Design the plate that joins the chassis sides at the front of a tracked mulcher and carries its valves, radio and front cage feet.

Datum: machine centre line, x to the right, y forward from below the cage's top bar, z up from the ground.
- It lies on the top edges of two 8 mm side plates, outer faces at x = ±297, which are level at z = 492 from y = 427 to 672.
- Valve block, 10 kg: M8 bolts at x = −65 and 189, y = 502. Fourteen hose ports face down in two rows, y = 486 and 518, from x = −34 to 158; their fittings end 14 mm below the block's foot, and a spanner must reach them.
- Radio receiver: M6 at x = −197 and −87, y = 490.
- Cage feet: M8 at x = ±232, y = 490 and 640. A 10 mm hole in each foot, at x = ±272, y = 540, drains its cage tube.
- Cowl: M6 at x = ±140, y = 592.
- When the cutting head rises, its parts need the space ahead of y = 610 between x = −205 and −76.
- All bolts go in from above; hoses and rams crowd the underside.
- 120 a year, outdoors.

Bolts can only be reached from above, so the plate itself must hold the threads. At 8 mm thick it gives an M8 one full diameter of thread, and no nuts are needed. It is laser-cut from S355, with the holes drilled and tapped in a jig, then welded onto the side plates.

The cage feet need support as far as y = 640, but the rising head needs the middle. The plate therefore ends at y = 604 and sends a finger along each side to y = 672. The fingers start at x = ±215, 10 mm clear of the head's parts.

A solid plate would shut the drain holes of both cage feet, so that water would stand in the tubes, rust them and perhaps split them in frost. So two 12 mm holes, laser-cut with the outline, lie under the drains at x = ±272, y = 540. They are 1 mm wider all round than the feet's 10 mm holes, and stay 11 mm clear of the side plates.

One window, 224 × 60 mm, opens under all the valve ports. It reaches 16 mm past the end ports and 14 mm past each row. That passes a fitting's 19 mm hexagon, 11 mm from axis to corner, but not an open spanner, which needs about 20 mm. So the fittings go into the block before it is mounted. They end 6 mm below the plate, and there a spanner turns the hose nuts. Between window and valve bolts 11 mm of plate remains. Inside corners have radii of 8 and 10 mm, so that they don't start cracks.

CAD program (OpenSCAD, mm):

```openscad
// Nose plate.

$fn = 96;

SIDES = [-1, 1];

TUB_X = 297;
NOSE_Z = 500;
NOSE_T = 8;
NOSE_TIP = 672;
NOSE_YS = [440, 604];
NOSE_FINGER = 215;  // the lifted head's belt guard and shaft bracket come up between the fingers
NOSE_UNDER = NOSE_Z - NOSE_T;
NOSE_R = 8;
VALVE_AT = [62, 502];
VALVE_BOLT_X = 127;
RADIO_AT = [-142, 490];
RADIO_BOLT_X = 55;
VALVE_WINDOW = [112, 30];  // half sizes
VALVE_WINDOW_R = 10;
FOOT_BOLT_X = 232;
FOOT_BOLT_YS = [490, 640];
COWL_FOOT_Y = 580;
COWL_BOLT_X = 140;

// The same points on both sides of the machine.
function both(points) = [for (p = points, s = SIDES) [s * p.x, p.y]];

FOOT_BOLTS = both([for (y = FOOT_BOLT_YS) [FOOT_BOLT_X, y]]);
COWL_FOOT_BOLTS = both([[COWL_BOLT_X, COWL_FOOT_Y + 12]]);
CAGE_DRAINS = both([[272, 540]]);  // under the holes in the cage's feet that drain its tubes
VALVE_BOLTS = [for (s = SIDES) VALVE_AT + [s * VALVE_BOLT_X, 0]];
RADIO_BOLTS = [for (s = SIDES) RADIO_AT + [s * RADIO_BOLT_X, 0]];

module outline() {
    // rounds the outer and the inner corners
    offset(r = -NOSE_R) offset(r = 2 * NOSE_R) offset(delta = -NOSE_R)
        polygon([
            [TUB_X, NOSE_YS[0]],
            [TUB_X, NOSE_TIP],
            [NOSE_FINGER, NOSE_TIP],
            [NOSE_FINGER, NOSE_YS[1]],
            [-NOSE_FINGER, NOSE_YS[1]],
            [-NOSE_FINGER, NOSE_TIP],
            [-TUB_X, NOSE_TIP],
            [-TUB_X, NOSE_YS[0]]
        ]);
}

module valve_window() {
    translate(VALVE_AT)
        offset(r = VALVE_WINDOW_R) offset(delta = -VALVE_WINDOW_R)
            square(2 * VALVE_WINDOW, center = true);
}

module holes(points, d) {
    for (p = points)
        translate(p) circle(d = d);
}

translate([0, 0, NOSE_UNDER])
    linear_extrude(height = NOSE_T)
        difference() {
            outline();
            valve_window();  // the hoses go down here
            holes(concat(FOOT_BOLTS, VALVE_BOLTS), 8);
            holes(concat(COWL_FOOT_BOLTS, RADIO_BOLTS), 6);
            holes(CAGE_DRAINS, 12);
        }
```
